A surgical spreader has one arm that never moves on its toothed bar, and this is that arm with whatever holds the wound edge at its far end. The bar, 20.5 x 6 mm, enters its inner face at a right angle and is welded in; from the bar's toothed edge, the wound edge bears at about 140 mm with 470 N toward the opposite arm, and nothing that enters the wound may begin nearer than 100 mm or end beyond 200 mm. The opposing arm's blade meets this one on a plane 12.5 mm in front of the inner face, and a crank handle sweeps past 22 mm above the bar's middle. Wound edges are up to 15 mm thick, at least 45 mm of their length must be held, and they must not slip out; 1,500 arms a year will be washed and steam sterilised at 134 °C.

A joint in the wound would trap blood, so bar and blade are one investment casting in 420 stainless, hardened together with the welded rack.

The root is 21 x 13 mm: 470 x 120 / 955 mm³ gives 59 MPa. The moment falls toward the wound, so the underside rises from 45 mm onward until 5 mm of thickness is left.

The blade is 55 mm long. It bulges 12.5 mm to the meeting plane, then curls back under the arm, so the tissue is caught in a hollow 22 mm high at the inner face. Its 3 mm wall sees about 125 MPa even with the whole load at the lip. Edges are rounded to 1 mm and the lip's corners to 6 mm.

The socket is 20.65 x 6.15 mm and goes right through, so it can be broached and then welded at both ends. A 1.2 mm lip round its inner mouth forms the weld bead. The heel stands 15 mm past the teeth and takes the casting's gate.

The part in CadQuery (millimetres):

```python
"""Fixed arm."""

import math

import cadquery as cq

RACK_W = 20.5
RACK_T = 6
ARM_W = 21
ARM_T = 13
HEEL = 15
TAPER_FROM = 45  # the underside rises from here to the bend
BEND_AT = 100
BEND_R = 80
DROOP = 5
NOSE_L = 68
NOSE_T = 5
NOSE_R = 4
EDGE_R = 1
PASSAGE_PLAY = 0.15
PASSAGE_W, PASSAGE_T = RACK_W + PASSAGE_PLAY, RACK_T + PASSAGE_PLAY
PASSAGE_R = 0.5
SEAM = 1.2  # the weld bead round the rack, drawn and cast as a lip of the fixed arm
BLADE_L = 55
BLADE_OUT = 12.5
BLADE_T = 3
CURL_R = 9.5
BELLY_R = 24
BELLY_ANGLE = 80  # the lip ends under the arm
LIP_R = 6
ROOT_R = 2.5
NOSE = cq.Location((0, -BEND_AT, ARM_T / 2), (DROOP, 0, 0))
TIP_PLANE = cq.Plane(
    origin=(NOSE * cq.Location((0, -NOSE_L, 0))).toTuple()[0],
    xDir=(1, 0, 0),
    normal=(0, -math.cos(math.radians(DROOP)), -math.sin(math.radians(DROOP))),
)
PASSAGE_ORIGIN = (0, -RACK_W / 2, 0)


def sharp_edges(part):
    """The edges at which two faces meet at an angle."""
    faces = [(face, face.Edges()) for face in part.val().Faces()]

    def is_sharp(edge):
        middle = edge.positionAt(0.5)
        a, b = (face.normalAt(middle) for face, edges in faces if any(edge.isSame(e) for e in edges))
        return math.degrees(a.getAngle(b)) > 10
    return part.edges().filter(is_sharp)


def nearest_on_blade(x, y, z):
    return cq.selectors.NearestToPointSelector(TIP_PLANE.toWorldCoords((x, y, z)).toTuple())


def on_belly(radius, angle):
    a = math.radians(180 + angle)
    return (BELLY_R - BLADE_OUT + radius * math.cos(a), -CURL_R + radius * math.sin(a))


def make_arm():
    """Bar and blade in one, as cast: the bar lies toward +x, and the blade bulges toward -x."""
    nose = [
        (NOSE * cq.Location((0, y, z))).toTuple()[0][1:]
        for y, z in ((0, 0), (-NOSE_L, 0), (-NOSE_L, -NOSE_T), (0, -NOSE_T))
    ]
    heel = (HEEL, ARM_T / 2)
    side = (
        cq.Sketch()
        .polygon([heel, *nose, (-TAPER_FROM, -ARM_T / 2), (HEEL, -ARM_T / 2), heel])
        .vertices(cq.selectors.BoxSelector((-BEND_AT - 1, -ARM_T, -1), (-TAPER_FROM + 1, ARM_T, 1)))
        .fillet(BEND_R)
        .reset()
    )
    bar = cq.Workplane("YZ").placeSketch(side).extrude(ARM_W)

    inner_r = BELLY_R - BLADE_T
    blade = (
        cq.Workplane(TIP_PLANE)
        .moveTo(0, 0)
        .lineTo(CURL_R - BLADE_OUT, 0)
        .tangentArcPoint((-BLADE_OUT, -CURL_R), relative=False)
        .tangentArcPoint(on_belly(BELLY_R, BELLY_ANGLE), relative=False)
        .lineTo(*on_belly(inner_r, BELLY_ANGLE))
        .threePointArc(on_belly(inner_r, BELLY_ANGLE / 2), (BLADE_T - BLADE_OUT, -CURL_R))
        .tangentArcPoint((BLADE_T - BLADE_OUT + CURL_R - NOSE_T, -NOSE_T), relative=False)
        .lineTo(0, -NOSE_T)
        .close()
        .extrude(-BLADE_L)
    )

    lip = on_belly(BELLY_R - BLADE_T / 2, BELLY_ANGLE)
    arm = (
        bar.union(blade)
        .edges(nearest_on_blade(0, -NOSE_T / 2, -BLADE_L)).fillet(ROOT_R)
        .edges(nearest_on_blade(ARM_W, -NOSE_T / 2, 0)).fillet(NOSE_R)
        .edges(nearest_on_blade(*lip, 0) + nearest_on_blade(*lip, -BLADE_L)).fillet(LIP_R)
    )
    return sharp_edges(arm).fillet(EDGE_R)


def make_passage():
    return (
        cq.Workplane("YZ", origin=PASSAGE_ORIGIN)
        .rect(PASSAGE_W, PASSAGE_T)
        .extrude(2 * ARM_W, both=True)
        .edges("|X")
        .fillet(PASSAGE_R)
    )


machined = True

seam = (
    cq.Workplane("YZ", origin=PASSAGE_ORIGIN)
    .rect(PASSAGE_W + 2 * SEAM, PASSAGE_T + 2 * SEAM)
    .extrude(-SEAM)
    .edges("|X")
    .fillet(PASSAGE_R + SEAM)
    .faces("<X")
    .edges()
    .fillet(EDGE_R)
)
arm = make_arm().union(seam)
if machined:
    arm = arm.cut(make_passage())  # socket for the rack

result = arm
```
